- Window frame for a camera that looks out through the wall of a lake buoy. 50 a year.
- Datum: the flat outer seat on the wall, on the lens axis.
- The seat is 22 square with rounded corners, and has a Ø13 hole.
- Four pilot holes for 2.2 x 9.5 tapping screws on a 16 square.
- O-ring 15 x 1.5 against the seat.
- Glass window Ø12.7 x 2, bonded in from outside.
- The Ø12 lens reaches 2 mm out past datum and must not touch the glass.
- Spray, waves and now and then a dunking: IP68. Sun, and knocks from boats.

The whole part is 21 mm square and 7 mm high, with a seal on one side and glass on the other. At that size, milled 6061-T6 holds the faces flat where a printed part would need sealing first. It is anodised black against glare.

A 3 mm flange closes hard on the seat, so the groove alone sets the O-ring's squeeze: 1.1 mm deep for a 1.5 mm cord, or 27 per cent. The groove ends at Ø19.2, which keeps the four screws outside the seal.

A Ø16 barrel stands 4 mm over the flange. Its Ø13 pocket is 2.5 mm deep, so the 2 mm glass lies 0.5 mm below the rim and a scrape meets metal first. The glass rests on a shoulder with an 11 mm aperture.

Behind the shoulder a Ø13 bore, 3 mm deep, takes the lens. Its front stops 1 mm short of the shoulder and 2.5 mm short of the glass.

The model, in OpenSCAD:

```openscad
// Port bezel. The window lies on a shoulder in front, the lens enters from behind, and the flange closes hard on the wall's seat over an O-ring.

$fn = 96;
eps = 0.01;

PORT_SIDE = 21;
PORT_ROUND = 2.5;
PORT_FLANGE = 3;
PORT_PITCH = 16;
BARREL_D = 16;
BARREL_H = 4;
APERTURE_D = 11;
PORT_BORE = 13;
PORT_EDGE = 0.3;
WINDOW_SEAT = 4.5;
PORT_SEAL_D = 15;
GROOVE = [2.1, 1.1];  // cord 1.5: width and depth of a face groove
CLEAR = 2.4;  // M2

front = PORT_FLANGE + BARREL_H;

module flange() {
    linear_extrude(PORT_FLANGE)
        difference() {
            offset(r = PORT_ROUND)
                square(PORT_SIDE - 2 * PORT_ROUND, center = true);
            for (i = [-1, 1], j = [-1, 1])
                translate([i, j] * PORT_PITCH / 2)
                    circle(d = CLEAR);
        }
}

module barrel() {
    cylinder(d = BARREL_D, h = front - PORT_EDGE);
    // chamfered rim
    translate([0, 0, PORT_FLANGE])
        rotate_extrude()
            polygon([
                [0, 0],
                [BARREL_D / 2, 0],
                [BARREL_D / 2, BARREL_H - PORT_EDGE],
                [BARREL_D / 2 - PORT_EDGE, BARREL_H],
                [0, BARREL_H]
            ]);
}

// The room of an O-ring's face groove, over z = 0.
module groove() {
    translate([0, 0, -eps])
        linear_extrude(GROOVE[1] + eps)
            difference() {
                circle(d = PORT_SEAL_D + 2 * GROOVE[0]);
                circle(d = PORT_SEAL_D);
            }
}

// Lens bore, aperture and window seat, with the chamfer at the mouth.
module bore() {
    rotate_extrude()
        polygon([
            [0, -eps],
            [PORT_BORE / 2, -eps],
            [PORT_BORE / 2, PORT_FLANGE],
            [APERTURE_D / 2, PORT_FLANGE],
            [APERTURE_D / 2, WINDOW_SEAT],
            [PORT_BORE / 2, WINDOW_SEAT],
            [PORT_BORE / 2, front - PORT_EDGE],
            [PORT_BORE / 2 + PORT_EDGE + eps, front + eps],
            [0, front + eps]
        ]);
}

difference() {
    union() {
        flange();
        barrel();
    }
    bore();
    groove();
}
```
